Please design the plate that closes the top of a robot's pedestal and carries the robot's foot. Datum: the pedestal's centre, x lengthwise.

Below it stands a square steel tube, 250 mm outside, 8 mm wall, with 16 mm corner radii. Above sits an iron foot, 320 mm wide, from x = −288 to 160. It is held by four M16 screws on a 270 mm square, which reach 16.5 mm below the foot, and located by two 12 mm dowels at (100, −145) and (−100, 145). The dowels must grip in your plate. A breather under the foot at (−250, 0) must stay open.

Worst load is 1,700 N m of overturning plus 2.1 kN of weight. The foot needs a flat seat once the pedestal is complete. Indoor workshop use, 1,000 a year.

The plate must give a flat, threaded seat on a tube that will be welded to it. I cut it by laser from 18 mm S235, which welds readily, and face it to 16 mm after welding, so the heat's distortion is milled away. Threads and dowel holes follow in the same state.

It is 380 mm square. That leaves 65 mm outside the tube all round, and ends 60 mm short of the breather. All six holes lie outside the tube: the M16 holes clear its rounded corners by about 13 mm and the dowel holes clear its sides by 14, so there is room for the weld and the tools can run through.

Overturning pulls each screw with 1,700 / (0.27 × 2) = 3.1 kN, which 16 mm of M16 thread carries easily. The dowel holes are reamed to 11.98 mm, so the pins stay in the plate when the robot is lifted off.

The model, in CadQuery:

```python
"""Top plate."""

import cadquery as cq

TOP_PLATE = 380
TOP_T = 16
FOOT_BOLTS = 135
DOWEL_AT = (100, 145)

DOWELS = [(DOWEL_AT[0], -DOWEL_AT[1]), (-DOWEL_AT[0], DOWEL_AT[1])]

result = (
    cq.Workplane("XY")
    .box(TOP_PLATE, TOP_PLATE, TOP_T, centered=(True, True, False))
    .edges("|Z")
    .fillet(4)
    # foot bolts
    .faces(">Z")
    .workplane(origin=(0, 0, 0))
    .rarray(2 * FOOT_BOLTS, 2 * FOOT_BOLTS, 2, 2)
    .hole(16)
    # dowels, tight
    .faces(">Z")
    .workplane(origin=(0, 0, 0))
    .pushPoints(DOWELS)
    .hole(11.98)
)
```
